- Job: the broad outer side of a cover over a robot link's belt drive, in a grit-blasting booth.
- Datum: u runs along the link from the shoulder axis, w across it from the centreline. The elbow axis is at u = 1,200.
- Behind it runs a belt guard 154 wide, with round ends of radius 77 centred at u = 385 and 1,200. The guard is welded to this part's back.
- Cross bars in the link end at w = ±108. The cover's side wall, a strip that will follow this part's outline, is screwed to them.
- As the link turns, fixed parts round the shoulder axis pass within a radius of 138.
- The whole cover comes off by hand for a new belt, so it should be light.
- Two a year. No load but grit and a leaning hand.

A hand has to lift this cover off beside the arm, so I choose 2 mm 5052 aluminium sheet, which also welds well and needs no paint.

The bars end at ±108. With a 2 mm side wall outside them, the outline lies at ±110. Round the elbow it becomes a half circle of 110 mm radius, so the side wall can be one strip rolled round the end, with no corner joint. That leaves 33 mm outside the belt guard for its weld.

The lower end is cut aslant, from u = 126 on one edge to 216 on the other. That keeps it 158 mm from the shoulder axis, 20 mm clear of the fixed parts. There are no holes: the screws go through the side wall, so the face that meets the most grit has no opening. The blank is laser-cut, and its edges are broken by 0.3 mm on a router.

The part in FreeCAD (millimetres):

```python
"""Cover face."""

import FreeCAD as App
import Part
from FreeCAD import Vector

EDGE_BREAK = 0.3  # on the cut edges of sheets that a hand meets
LINK_LENGTH = 1200
COVER_T = 2
COVER_R = 110
COVER_START = (216, 126)
PZ = Vector(0, 0, 1)


def break_edges(sheet, t, size):
    """Both sides of a sheet, round its outline. A size of 0 leaves the blank as the laser cuts it."""
    if not size:
        return sheet
    rims = [e for e in sheet.Edges if e.BoundBox.ZLength < t / 2]
    return sheet.makeChamfer(size, rims)


edge = EDGE_BREAK

top = Vector(LINK_LENGTH, COVER_R, 0)
bottom = Vector(LINK_LENGTH, -COVER_R, 0)
line = Part.makePolygon([top, Vector(COVER_START[0], COVER_R, 0), Vector(COVER_START[1], -COVER_R, 0), bottom])
arc = Part.Arc(bottom, Vector(LINK_LENGTH + COVER_R, 0, 0), top).toShape()
outline = Part.Wire(line.Edges + [arc])

face = Part.Face(outline).extrude(PZ * COVER_T)
face = break_edges(face, COVER_T, edge)

result = face
Part.show(result)
```
